A green LED sits on a board at the back of a fan module, and its light has to show at the front. x runs from the fan's rear face, rearward positive.

The way forward is a row of 3.5 mm holes through one corner of the fan, ending in a 3.2 hole in the front moulding, whose boss ends at x = −74.2. The LED is on the board's rear side, at x = 4, facing rearward. It lies 23.3 mm from the row's axis. Above it is a fixed eye, x = 6.3 to 7.3, 2.4 wide and lengthened by 0.9 away from the row. The bay's wall is at x = 17.

It goes in last, from the rear, and has to stay put without glue or tools. 100,000 a year.

The light must run forward, yet the LED faces back, so the pipe makes a U behind the fan: a 3 mm rod of clear PC with two right-angle bends.

Centreline radii are 8.5 and 7, more than twice the diameter, to keep the loss in the bends low. The loop's back reaches x = 16, 1 mm short of the wall. Both bends lie in one plane, so an injection mould of two polished halves parts there. The gate belongs away from the end faces.

The front end stands 1.2 proud of its boss, with a rounded rim. The foot narrows to 2.2 to pass the eye and ends at x = 5.1, just over the LED. A tooth on its side toward the row, 0.9 high, slips through while the foot is pushed into the long part of the eye; the loop then springs it under the edge, with 0.2 play. That holds the pipe lengthwise, and the row of holes does the rest.

CAD program (OpenSCAD, mm):

```openscad
// Light pipe. From the lens in the front moulding through the fan's corner, and round to the LED; x counts from the fan's rear face, rearward positive, and y from the axis of the row of holes, with the LED at -y.

$fn = 96;

HOLE_PITCH = 32;
EXHAUST_L = 26;
INTAKE_L = 30;
SPACER_L = 6.5;
SHEET = 0.15;
BOSS_L = 11.5;
LED_AT = [8.3, -6];
EYE_X = [6.3, 7.3];
EYE_D = 2.4;
PIPE_D = 3;
PIPE_R = [8.5, 7];
PIPE_BACK = 14.5;
PIPE_PROUD = 1.2;
FOOT_X = 5.1;
TOOTH = 0.9;
PIPE_PLAY = 0.2;
FAN_L = EXHAUST_L + INTAKE_L;
BASE_X = -SPACER_L - SHEET;
CORNER = HOLE_PITCH / 2;
PIPE_DROP = norm([CORNER - LED_AT[0], CORNER - LED_AT[1]]);

lens = BASE_X - BOSS_L - PIPE_PROUD - FAN_L;
foot = (EYE_D - PIPE_PLAY) / 2;
catch = EYE_X[0] - PIPE_PLAY;
lens_round = 0.5;
eps = 0.01;

// rod along +x with its first end rounded
module rounded_rod(d, h, r) {
    rotate([0, 90, 0])
        rotate_extrude()
            polygon(concat(
                [[0, 0]],
                [for (a = [-90:7.5:0]) [d / 2 - r + r * cos(a), r + r * sin(a)]],
                [[d / 2, h], [0, h]]
            ));
}

// quarter bend about the origin, from +x to +y
module bend(r) {
    rotate_extrude(angle = 90)
        translate([r, 0])
            circle(d = PIPE_D);
}

module pipe() {
    translate([lens, 0, 0])
        rounded_rod(PIPE_D, PIPE_BACK - PIPE_R[0] - lens + eps, lens_round);
    translate([PIPE_BACK - PIPE_R[0], -PIPE_R[0], 0])
        bend(PIPE_R[0]);
    translate([PIPE_BACK, PIPE_R[1] - PIPE_DROP - eps, 0])
        rotate([-90, 0, 0])
            cylinder(d = PIPE_D, h = PIPE_DROP - PIPE_R[0] - PIPE_R[1] + 2 * eps);
    translate([PIPE_BACK - PIPE_R[1], PIPE_R[1] - PIPE_DROP, 0])
        rotate([0, 0, -90])
            bend(PIPE_R[1]);
    translate([EYE_X[1], -PIPE_DROP, 0])
        rotate([0, 90, 0])
            cylinder(d = PIPE_D, h = PIPE_BACK - PIPE_R[1] - EYE_X[1] + eps);
}

// the loop springs this tooth under the eye
module tooth() {
    translate([0, foot - PIPE_DROP, 0])
        linear_extrude(height = 1, center = true)
            polygon([
                [FOOT_X, -foot],
                [catch, -foot],
                [catch, TOOTH],
                [catch - 0.2, TOOTH],
                [FOOT_X, 0]
            ]);
}

union() {
    pipe();
    translate([FOOT_X, -PIPE_DROP, 0])
        rotate([0, 90, 0])
            cylinder(r = foot, h = EYE_X[1] - FOOT_X + eps);
    tooth();
}
```
